Torches bolt to the last turning part of a welding robot, and 300 of these are wanted a year. Take the torch's seating face as zero and measure back into the wrist. The torch side is fixed by custom: a Ø55 spigot, six M4 threads on Ø62.5 and a Ø4 pin midway between two of them, reaching 6 mm in; an 18 mm torch lead with its fittings needs a 45 mm bore. A lip seal runs on Ø70 from 10 to 17 mm. The inner ring of a crossed roller bearing, bore 60 mm, lies from 21 to 34 mm. A gear enters the ring from behind down to 31 mm and is held by six M3 screws on Ø52.5. The payload is up to 6 kg, centred 100 mm out, and the gear drives with up to 22 N·m.

Most diameters are set by the neighbours, so the task is to hold them true to each other and clamp the bearing without play. C45 hollow bar, turned and blackened, gives hard-wearing threads and a steel track for the seal.

The body is Ø70 up to 21 mm, where it steps to Ø60. This shoulder carries the bearing's inner ring. The Ø60 part stops at 30.5 mm, half a millimetre short of the gear. The six M3 screws therefore squeeze the ring between shoulder and gear.

The torque passes through the ring's end faces, which are gripped 32.5 mm from the axis on average. At a 2 kN preload the screws let them pass 6 × 2,000 × 0.15 × 0.0325 = 58.5 N·m by friction, over two and a half times the peak torque. Their threads are 11.5 mm deep, in a wall 7.5 mm thick.

In front the spigot stands 3 mm proud. The M4 threads are 10 mm deep, and the reamed pin hole goes 7 mm deep, so the pin never bottoms. A small M3 hole in the rim takes the zero mark.

The part in build123d (millimetres):

```python
"""Tool flange. The origin is the wrist's centre: the torch's seating face lies at z = -146, and +z runs back into the wrist."""

import math
from collections import namedtuple
from functools import cache
from build123d import *

PLAY, MILLED_PLAY = 0.03, 0.1  # come off a pilot that slides into a bored seat, or into a large milled one
PITCH = {3: 0.5, 4: 0.7, 5: 0.8, 6: 1, 8: 1.25, 10: 1.5, 12: 1.5, 16: 2, 25: 1.5, 32: 1.5}  # M12, M25 and M32 are the fine threads of grease plugs and glands


def polar(r, angle, at=(0, 0)):
    return at[0] + r * math.cos(math.radians(angle)), at[1] + r * math.sin(math.radians(angle))


def pilot_r(d):
    return (d - (PLAY if d <= 90 else MILLED_PLAY)) / 2


def circle_of(count, pcd, first=0, at=(0, 0)):
    return [polar(pcd / 2, first + k * 360 / count, at) for k in range(count)]


def corners(width, height, at=(0, 0)):
    return [(at[0] + i * width / 2, at[1] + j * height / 2) for i, j in ((1, 1), (-1, 1), (-1, -1), (1, -1))]


WRIST_CAP_Z = -138
FLANGE_BEARING, FLANGE_BEARING_Z = (60, 90, 13), -125
FLANGE_D, FLANGE_BORE, FLANGE_SPIGOT, FLANGE_PCD, FLANGE_Z = 70, 45, 55, 62.5, -146  # hollow tool flange: bore 45, spigot 55, six M4
FLANGE_HOLES, FLANGE_GEAR_HOLES = circle_of(6, FLANGE_PCD), circle_of(6, 52.5, 30)
TORCH_DOWEL_D = 4
DOWEL_HEAD = 6
DOWEL_TURN = 30
SENSOR_DOWEL, FLANGE_DOWEL = circle_of(2, FLANGE_PCD, DOWEL_TURN)
FLANGE_MARK_TURN = 90
Seat = namedtuple("Seat", "axis at d start end fit lead", defaults=(False, 0))  # round face, recess or bore; fit: H7
LeadIn = namedtuple("LeadIn", "axis at d start end")  # the chamfer of a bore that was cut from its other end
Flat = namedtuple("Flat", "axis at size r start end turn", defaults=(0,))  # rectangular face or recess
Skim = namedtuple("Skim", "axis at size start end")  # an open face
Spigot = namedtuple("Spigot", "axis at d reach start end")  # a round boss, and the face round it out to the diameter `reach`
BackLeadIn = namedtuple("BackLeadIn", "axis at d start end")  # the chamfer at an inner face that is reached through the bore
Drilled = namedtuple("Drilled", "axis points d start end kind", defaults=("through",))  # or "flat", "reamed", "bored"
Tapped = namedtuple("Tapped", "axis points m start end through", defaults=(False,))
Radial = namedtuple("Radial", "at along m depth bore", defaults=(0,))  # a tapped hole in any direction; bore: how far it is drilled on
UP = (Align.CENTER, Align.CENTER, Align.MIN)
WAY = {"x": Vector(1, 0, 0), "y": Vector(0, 1, 0), "z": Vector(0, 0, 1)}


def spot(axis, at, level):
    return {"x": (level, *at), "y": (at[0], level, at[1]), "z": (*at, level)}[axis]


def across(axis, level):
    """The sketch plane at that level, whose two coordinates are the piece's other two."""
    return {"x": Plane.YZ.offset(level), "y": Plane.XZ.offset(-level), "z": Plane.XY.offset(level)}[axis]


def facing(axis, at, level, sign=1, turn=0):
    """A place whose z points along the axis (sign 1) or against it."""
    return Location(Plane(spot(axis, at, level), across(axis, 0).x_dir, WAY[axis] * sign)) * Location((0, 0, 0), (0, 0, turn))


def outline(points):
    """A polygon from (u, v) or (u, v, corner radius)."""
    with BuildSketch() as face:
        with BuildLine():
            Polyline([p[:2] for p in points], close=True)
        make_face()
        for u, v, r in (p for p in points if len(p) > 2 and p[2]):
            fillet(face.vertices().sort_by_distance((u, v, 0))[0], r)
    return face.sketch


def slab(axis, start, end, face, edge=0):
    """A sketch drawn out from start to end; edge rounds the rim at the end."""
    with BuildPart() as part:
        with BuildSketch(across(axis, start)):
            add(face)
        extrude(amount=abs(end - start), dir=WAY[axis] * (end - start))
        if edge:
            fillet(part.faces().sort_by(Axis((0, 0, 0), WAY[axis] * (end - start)))[-1].edges(), edge)
    return part.part


def oblong(at, size, r, turn=0):
    with BuildSketch() as face:
        with Locations(at):
            RectangleRounded(*size, r, rotation=turn)
    return face.sketch


def turned(profile):
    """A body of revolution about z from (r, z) points."""
    with BuildPart() as part:
        with BuildSketch(Plane.XZ):
            add(outline(profile))
        revolve(axis=Axis.Z)
    return part.part


def broken(profile, edge=0.5):
    """The profile, listed anticlockwise, with a chamfer on each square outside corner; a third number gives that corner's own."""
    points = []
    for a, b, c in zip(profile[-1:] + profile, profile, profile[1:] + profile[:1]):
        back, on = Vector(a[:2]) - Vector(b[:2]), Vector(c[:2]) - Vector(b[:2])
        size = b[2] if len(b) > 2 else edge
        if b[0] and size and abs(back.dot(on)) < 1e-6 and on.cross(back).Z > 0:
            points += [tuple(Vector(b[:2]) + leg.normalized() * size)[:2] for leg in (back, on)]
        else:
            points.append(b[:2])
    return points


def core_depth(m, depth):
    """How far the tap drill's full diameter goes under a thread of that depth."""
    return depth + 2.5 * PITCH[m]


def tap_drill(m):
    return round(m - PITCH[m] + 0.01, 1)


@cache
def tapped_hole(m, depth, through, bore=0):
    r, core = m / 2, tap_drill(m) / 2
    if through:
        return turned([(0, -0.5), (r, -0.5), (r, depth), (0, depth)])
    low, point = bore or core_depth(m, depth), 118 if bore else 140  # a long passage takes a twist drill
    return turned([(0, -0.5), (r, -0.5), (r, depth), (core, depth), (core, low), (0, low + core / math.tan(math.radians(point / 2)))])


def machined(features):
    """Cuts the listed faces, seats and holes into the piece that is being built."""
    for f in features:
        if isinstance(f, Radial):
            with Locations(Plane(f.at, z_dir=f.along)):
                add(tapped_hole(f.m, f.depth, False, f.bore), mode=Mode.SUBTRACT)
            continue
        sign, depth = math.copysign(1, f.end - f.start), abs(f.end - f.start)
        if isinstance(f, (Flat, Skim)):
            face = oblong(f.at, f.size, f.r, f.turn) if isinstance(f, Flat) else outline(corners(*f.size, f.at))
            add(slab(f.axis, f.start, f.end, face), mode=Mode.SUBTRACT)
            continue
        with Locations(*[facing(f.axis, at, f.start, sign) for at in (f.points if hasattr(f, "points") else [f.at])]):
            if isinstance(f, Tapped):
                add(tapped_hole(f.m, depth, f.through), mode=Mode.SUBTRACT)
            elif isinstance(f, (LeadIn, BackLeadIn)):
                Cone(f.d / 2 + depth, f.d / 2, depth, align=UP, mode=Mode.SUBTRACT)
            elif isinstance(f, Spigot):
                add(turned([(f.d / 2, 0), (f.reach / 2, 0), (f.reach / 2, depth), (f.d / 2, depth)]), mode=Mode.SUBTRACT)
            else:
                Cylinder(f.d / 2, depth, align=UP, mode=Mode.SUBTRACT)
            if isinstance(f, Seat) and f.lead:
                Cone(f.d / 2 + f.lead, f.d / 2, f.lead, align=UP, mode=Mode.SUBTRACT)


def radial(axis, at, r, angle, level, m=5, depth=8, bore=0):
    """A tapped hole in a round face about that axis: of a zero mark, unless it has other sizes."""
    return Radial(spot(axis, polar(r, angle, at), level), spot(axis, polar(-1, angle), 0), m, depth, bore)


RING_TOP = FLANGE_BEARING_Z + FLANGE_BEARING[2]
FLANGE_TOP = RING_TOP - 3.5
TOOL_FLANGE = broken([(FLANGE_BORE / 2, FLANGE_Z - 3), (pilot_r(FLANGE_SPIGOT), FLANGE_Z - 3), (pilot_r(FLANGE_SPIGOT), FLANGE_Z), (FLANGE_D / 2, FLANGE_Z), (FLANGE_D / 2, FLANGE_BEARING_Z),
                      (FLANGE_BEARING[0] / 2, FLANGE_BEARING_Z), (FLANGE_BEARING[0] / 2, FLANGE_TOP), (FLANGE_BORE / 2, FLANGE_TOP)])
FLANGE_MARK = radial("z", (0, 0), FLANGE_D / 2, FLANGE_MARK_TURN, (FLANGE_Z + WRIST_CAP_Z) / 2, 3, 6)
TOOL_FLANGE_CUTS = [Tapped("z", FLANGE_GEAR_HOLES, 3, FLANGE_TOP, FLANGE_TOP - 11.5), Tapped("z", FLANGE_HOLES, 4, FLANGE_Z, FLANGE_Z + 10),
                    Drilled("z", [FLANGE_DOWEL], TORCH_DOWEL_D, FLANGE_Z, FLANGE_Z + DOWEL_HEAD + 1, "reamed"), FLANGE_MARK]

with BuildPart() as flange:
    add(turned(TOOL_FLANGE))
    machined(TOOL_FLANGE_CUTS)

result = flange.part
```
